Body of an auger pump for paste at 5 bar; 300 a year. Depths run down from its top face, on the auger's axis.
- **Bracket above:** 42.3 square; four M3 x 30 screws at ±15.5 go 4.5 mm into it.
- **Spacer:** 25.96 mm flange, 2 mm deep, centres the body.
- **Shaft bearing:** 19 mm, in the spacer, underside at 1. A 16 x 1.5 O-ring, squeezed to 1.15 mm by the body, holds its outer ring up.
- **Drive shaft:** 12 mm, to 12.5; one screw reaches 6.45 mm from the axis. A 2 mm key must reach it at 9.5, from -x.
- **Lip seal:** 8 x 14 x 4, case 14.1, back at 14.5. Leakage past it must show.
- **Inlet:** at 25 on the -y side, 21.15 from the axis, in a block screwed to a tab of the bracket. Its 16 mm spigot, 5 long, floats in a 16 x 1.5 O-ring.
- **Barrel:** 16.96 mm spigot, tip seats at 32.4. Its 22 mm collar starts at 58.9 and has a keyway 5 wide, 8.7 from the axis. It takes 0.5 N m.
- **Union nut:** M24 x 1.5, 30 mm outside, from 44.1 to 74.1; it pulls with 450 N.

A square top and a round, threaded outlet suit a 6061-T6 block, milled first and then turned. It is anodised against wet surroundings.

The wet bores on the axis open from below and are cut on the lathe. The seal is pressed up into a 14 mm seat against a shoulder, so the feed holds it there with 0.5 x 104 = 52 N. Below it a 14.5 mm chamber runs to the 17 mm barrel seat at 32.4 mm, and an 11 mm port enters it. The inlet seat is 16.4 mm, which lets the spigot float.

A 3 mm hole behind the seal shows leakage and passes the key.

The boss is 24 mm across and 15 mm long. At its thread relief the wall is 2.35 mm: 450 / 143 = 3 MPa. A dog 4.8 wide and 2.5 high on its end enters the barrel's keyway. At 10 mm radius it takes 50 N, or 6 MPa in shear.

CAD program (build123d, mm):

```python
"""Pump body."""

from math import radians, tan
from build123d import *

SIDE, NECK_W = 42.3, 34
HALF = SIDE / 2
CORNER_R = 1
EDGE = 0.3  # broken edges
LEAD_IN = 0.5  # chamfer at bores and spigots
STACK_PITCH, M3_CLEAR = 31, 3.4
STACK_SCREWS = [(i * STACK_PITCH / 2, j * STACK_PITCH / 2) for i, j in ((1, 1), (-1, 1), (-1, -1), (1, -1))]
STACK_SCREW_L = 30
STACK_SCREW_BITE = 4.5
THRUST_DEPTH = 1
BODY_H, CONE_ANGLE = 43.6, 34
STACK_SINK_D = 7
STACK_SEAT = STACK_SCREW_L - STACK_SCREW_BITE
BOSS_D = 24
BOSS_L = 15
RELIEF_W, RELIEF_DEPTH = 3, 1.15  # thread reliefs
DOG_W, DOG_L, DOG_BORE, DOG_D = 4.8, 2.5, 18.4, BOSS_D - 2  # stands on the boss's end and takes the barrel's torque
SPACER_FLANGE_D, SPACER_FLANGE_H = 26, 2
END_PLAY = 0.15  # under the spacer's flange, so that the body seats on the bracket
SHAFT_ROOM_D, SHAFT_ROOM_END = 16, 13
DRAIN_D = 3  # the weep hole, which also passes the 2 mm key for the auger's set screw
SEAL_D, SEAL_H, LAND_H, LAND_D = 14, 4, 1.5, 10
SEAL_TOP = SHAFT_ROOM_END + LAND_H
CHAMBER_D, CHAMBER_TOP = 14.5, SEAL_TOP + SEAL_H + LEAD_IN
BODY_SEATS = [(SPACER_FLANGE_D, 0, SPACER_FLANGE_H + END_PLAY), (SHAFT_ROOM_D, SPACER_FLANGE_H + END_PLAY, SHAFT_ROOM_END)]  # diameter, from depth, to depth
SPIGOT_D, RING_LEAD = 17, 1.5  # the barrel's seat, and the length of the cone that leads its ring in
PORT_DEPTH = 25
INLET_SPIGOT_D, INLET_SPIGOT_L, FEED_D = 16, 5, 11
INLET_SEAT_D = INLET_SPIGOT_D + 0.4  # the bracket's tab alone sets the block's height, and the spigot floats in its ring
GLAND_D = 18.4
GLAND_H = 2.1
AUGER_SCREW_DOWN = 8.5
NUT_D = 30
NUT_L = 30
NUT_GAP = 0.5
NUT_LIP = 3
BARREL_SPIGOT_L = 26.5
BARREL_GAP = 0.3  # over its collar: the barrel seats with its tip
NOZZLE_L = 105
Z_TIP = 0
Z_NOZZLE = Z_TIP + NOZZLE_L
Z_NUT = Z_NOZZLE - NUT_LIP + NUT_L
Z_BODY = Z_NUT + NUT_GAP + BODY_H
Z_BARREL = Z_BODY - BODY_H - BOSS_L - BARREL_GAP
CHAMBER_END = Z_BODY - Z_BARREL - BARREL_SPIGOT_L
DRAIN_DEPTH = THRUST_DEPTH + AUGER_SCREW_DOWN
DOWN = (Align.CENTER, Align.CENTER, Align.MAX)


def cone_depth(radius):
    """How far below the pump body's top its coned underside lies at that radius."""
    return BODY_H - (radius - NUT_D / 2) * tan(radians(CONE_ANGLE))


def turned(*corners):
    """Half section of a round piece, from its corners as (diameter, z)."""
    with BuildSketch(Plane.XZ, mode=Mode.PRIVATE) as half:
        Polygon(*[(d / 2, z) for d, z in corners], align=None)
    return half.sketch


def housing_section():
    """The body's outline, a square with cut corners."""
    with BuildSketch(mode=Mode.PRIVATE) as outline:
        Rectangle(SIDE, SIDE)
        chamfer(outline.vertices(), (SIDE - NECK_W) / 2)
        fillet(outline.vertices(), CORNER_R)
    return outline.sketch


end, root = -BODY_H - BOSS_L, BOSS_D - 2 * RELIEF_DEPTH
with BuildPart() as body:
    extrude(housing_section(), end)
    # coned underside and threaded boss
    revolve(turned((0, 0), (2 * NUT_D, 0), (2 * NUT_D, -cone_depth(NUT_D)), (NUT_D, -BODY_H), (root, -BODY_H),
                   (root, -BODY_H - RELIEF_W), (BOSS_D, -BODY_H - RELIEF_W), (BOSS_D, end + 1), (DOG_D, end), (0, end)),
            Axis.Z, mode=Mode.INTERSECT)
    # dog that keys the barrel
    with BuildSketch(Plane.XY.offset(end)):
        Circle(DOG_D / 2)
        Circle(DOG_BORE / 2, mode=Mode.SUBTRACT)
        Rectangle(BOSS_D, DOG_W, align=(Align.MIN, Align.CENTER), mode=Mode.INTERSECT)
    extrude(amount=-DOG_L)
    # the spacer's seat and the dry room of the drive shaft
    for d, start, stop in BODY_SEATS:
        revolve(turned((0, -start), (d + 2 * EDGE, -start), (d, -start - EDGE), (d, -stop), (0, -stop)), Axis.Z, mode=Mode.SUBTRACT)
    Hole(LAND_D / 2)
    # from below: the barrel's seat, the feed chamber, and the seat of the lip seal, which the feed presses on to its shoulder
    revolve(turned((0, -SEAL_TOP), (SEAL_D, -SEAL_TOP), (SEAL_D, -SEAL_TOP - SEAL_H), (CHAMBER_D, -CHAMBER_TOP), (CHAMBER_D, -CHAMBER_END),
                   (SPIGOT_D, -CHAMBER_END), (SPIGOT_D, end + RING_LEAD), (SPIGOT_D + 2 * LEAD_IN, end), (0, end)), Axis.Z, mode=Mode.SUBTRACT)
    with Locations(*STACK_SCREWS):
        Hole(M3_CLEAR / 2)
        with Locations((0, 0, -STACK_SEAT)):
            Cylinder(STACK_SINK_D / 2, BODY_H, align=DOWN, mode=Mode.SUBTRACT)
    with Locations(Plane.XZ.offset(HALF)), Locations((0, -PORT_DEPTH)):
        CounterBoreHole(FEED_D / 2, INLET_SEAT_D / 2, INLET_SPIGOT_L + EDGE, HALF)
        CounterSinkHole(GLAND_D / 2, GLAND_D / 2 + EDGE, GLAND_H, 90)
    # weep hole on the -x side, behind the seal
    with Locations(Plane(origin=(-HALF, 0, -DRAIN_DEPTH), z_dir=(-1, 0, 0))):
        Hole(DRAIN_D / 2, HALF)

result = body.part
```
